- Links a servo arm to the tilting holder of a robot, and leads a cable down from that holder.
- Datum: upper ball centre; z down, y inward, x rearward.
- Lower ball: z = 173, y = 53.5.
- Both balls sit in male M4 rod ends whose studs lie along z and end 30 from the ball. Each has a jam nut, 9.4 across, with its seat 17.5 from the ball, and pulls on an M4 nut.
- A housing on the holder comes within y = 33.5 down to about z = 106.
- The servo arm's flat face lies 8.5 inward of the lower ball; the link also swings about the line through both balls.
- Cable: three wires side by side, 3.9 x 1.3, plugs already fitted; in near the top, out at about z = 120.
- Load: 70 N along the line between the balls, push or pull.
- Room temperature, dry; 300 a year.

A straight bar between the balls would run into the housing's side, so the link goes straight down for 114 mm and only then bends inward. The bend costs strength: the knee lies 34 mm off the line of force, so it bends with 70 × 34 = 2,380 N mm. A section of 15 x 8 mm, less the cable duct, takes that at about 16 MPa.

PETG is printed lying on its side, so every layer contains the whole bend and none is pulled off its neighbour.

The duct is an octagon of 4.4 mm, whose roof prints without support. A 1.6 mm slit along the rear lets the flat cable in edgewise, plugs and all; inside it turns crosswise and stays. At the top the duct swings back to 7.2 mm from the stud, leaving at least 1 mm of wall beside the nut's slot.

The nuts sit in cross slots. The toe beyond the lower stud has bevelled corners, to clear the arm as the link swings.

The model, in FreeCAD:

```python
"""Right pitch link. The origin is the upper ball's centre; unlike in the brief, z runs up and y outward, so the link hangs along -z and bends toward -y."""

import math

import FreeCAD as App
import Part
from FreeCAD import Vector

LINK_L = 175
PITCH_LINK_L = 173  # between the balls, in the arm's plane
ARM_BALL_Y = 18
PITCH_BALL_Y = 71.5
PITCH_OFFSET = PITCH_BALL_Y - ARM_BALL_Y
M4_CLEAR = 4.4
NUT_FLATS = 7
NUT_H = 3.2
LEAD_IN = 0.4
STUD_L = 30
LINK_TIP = 17.5
LINK_NUT = 23
LINK_SLOT_W, LINK_SLOT_H = NUT_FLATS + 0.4, NUT_H + 0.5
PITCH_LINK_W, PITCH_LINK_T, PITCH_KNEE, TOE, TOE_BEVEL = 15, 8, 114, 5, 3
DUCT_D, DUCT_X, DUCT_MOUTH, DUCT_SLIT = 4.4, 3.2, 7.2, 1.6  # the lead's way in the right pitch link
DUCT = [(DUCT_MOUTH, -LINK_TIP), (DUCT_MOUTH, -LINK_TIP - 8), (DUCT_X, -44), (DUCT_X, -PITCH_KNEE - 8)]


def polygon(points):
    """A closed wire through the points."""
    return Part.makePolygon(points + points[:1])


def regular_polygon(x, y, z, radius, sides, rotation=0):
    """A level regular polygon; the radius goes to a corner."""
    angles = [math.radians(rotation + 360 * i / sides) for i in range(sides)]
    return polygon([Vector(x + radius * math.cos(a), y + radius * math.sin(a), z) for a in angles])


def pilot_hole(d, depth):
    """A hole with a bevelled lead-in, down from the origin; here it clears a rod end's stud."""
    down = Vector(0, 0, -1)
    hole = Part.makeCylinder(d / 2, depth, Vector(0, 0, 0), down)
    return hole.fuse(Part.makeCone(d / 2 + LEAD_IN, d / 2, LEAD_IN, Vector(0, 0, 0), down))


def rod_end_seats(lower_y):
    """Where a link's two rod ends sit; each stud points into the link. The lower one of a pitch link is offset."""
    lower = Vector(0, lower_y, -(PITCH_LINK_L if lower_y else LINK_L))
    return [App.Placement(), App.Placement(lower, App.Rotation(Vector(0, 1, 0), 180))]


def stud_holes(link, lower_y, thick):
    """A hole for each stud, and a cross slot that traps its nut; in the link's flat faces the slot's mouths are bevelled."""
    for seat in rod_end_seats(lower_y):
        hole = pilot_hole(M4_CLEAR, STUD_L - LINK_TIP + 3).translated(Vector(0, 0, -LINK_TIP))
        link = link.cut(hole.transformed(seat.toMatrix()))
        slot = Part.makeBox(LINK_SLOT_W, 12, LINK_SLOT_H, Vector(-LINK_SLOT_W / 2, -6, -LINK_NUT - LINK_SLOT_H))
        link = link.cut(slot.transformed(seat.toMatrix()))
    middle = -LINK_NUT - LINK_SLOT_H / 2
    for seat in rod_end_seats(lower_y)[: 1 if lower_y else 2]:
        for side in (-1, 1):
            mouth = []
            for inset in (0, 2 * LEAD_IN):
                x = LINK_SLOT_W / 2 + LEAD_IN - inset
                y = side * (thick / 2 - inset)
                z = LINK_SLOT_H / 2 + LEAD_IN - inset
                mouth.append(polygon([Vector(-x, y, middle - z), Vector(x, y, middle - z), Vector(x, y, middle + z), Vector(-x, y, middle + z)]))
            link = link.cut(Part.makeLoft(mouth, True, True).transformed(seat.toMatrix()))
    return link


side = 1

half, thick, foot = PITCH_LINK_W / 2, PITCH_LINK_T / 2, LINK_TIP - PITCH_LINK_L
bend = [(thick, -LINK_TIP), (thick, -PITCH_KNEE), (6 - PITCH_OFFSET, foot), (-TOE - PITCH_OFFSET, foot), (-TOE - PITCH_OFFSET, foot + 10), (-2.8 - PITCH_OFFSET, foot + 12.5), (4 - PITCH_OFFSET, foot + 12.5), (7 - PITCH_OFFSET, foot + 11.5), (-thick - 3.5, 2 - PITCH_KNEE), (-thick, 8.5 - PITCH_KNEE), (-thick, -LINK_TIP)]
rear = [(half, -42), (half + 3.5, -LINK_TIP - 6), (half - 2, -LINK_TIP - 5)] if side > 0 else [(half, -LINK_TIP - 4)]
front = [(3 - half, -LINK_TIP), (-half, -LINK_TIP - 4), (-half, foot + 3), (2.5 - half, foot), (half - 2.5, foot), (half, foot + 3), *rear, (half - 3, -LINK_TIP)]

link = Part.Face(polygon([Vector(-PITCH_LINK_W, side * y, z) for y, z in bend])).extrude(Vector(2 * PITCH_LINK_W, 0, 0))
outline = Part.Face(polygon([Vector(x, -2 * PITCH_OFFSET, z) for x, z in front])).extrude(Vector(0, 4 * PITCH_OFFSET, 0))
link = link.common(outline).removeSplitter()
link = link.makeChamfer(0.7, [e for e in link.Edges if e.Length > 40])

for i in (-1, 1):  # the toe's corners clear the arm, however the link has swung
    corner = regular_polygon(i * half, -side * (PITCH_OFFSET + TOE), foot, TOE_BEVEL, 4)
    link = link.cut(Part.Face(corner).extrude(Vector(0, 0, 15)))

link = stud_holes(link, -side * PITCH_OFFSET, PITCH_LINK_T)

if side > 0:  # the twist lead runs inside, from a mouth at the top to the knee
    duct_r = DUCT_D / 2 / math.cos(math.pi / 8)
    sections = [regular_polygon(x, 0, z, duct_r, 8, 22.5) for x, z in DUCT]  # its roof prints without support
    link = link.cut(Part.makeLoft(sections, True, True))
    # the flat lead slips in edgewise from behind, plugs and all, and then turns crosswise
    slit = DUCT + [(PITCH_LINK_W, DUCT[-1][1]), (PITCH_LINK_W, DUCT[0][1])]
    link = link.cut(Part.Face(polygon([Vector(x, -DUCT_SLIT / 2, z) for x, z in slit])).extrude(Vector(0, DUCT_SLIT, 0)))

result = link.removeSplitter()
Part.show(result)
```
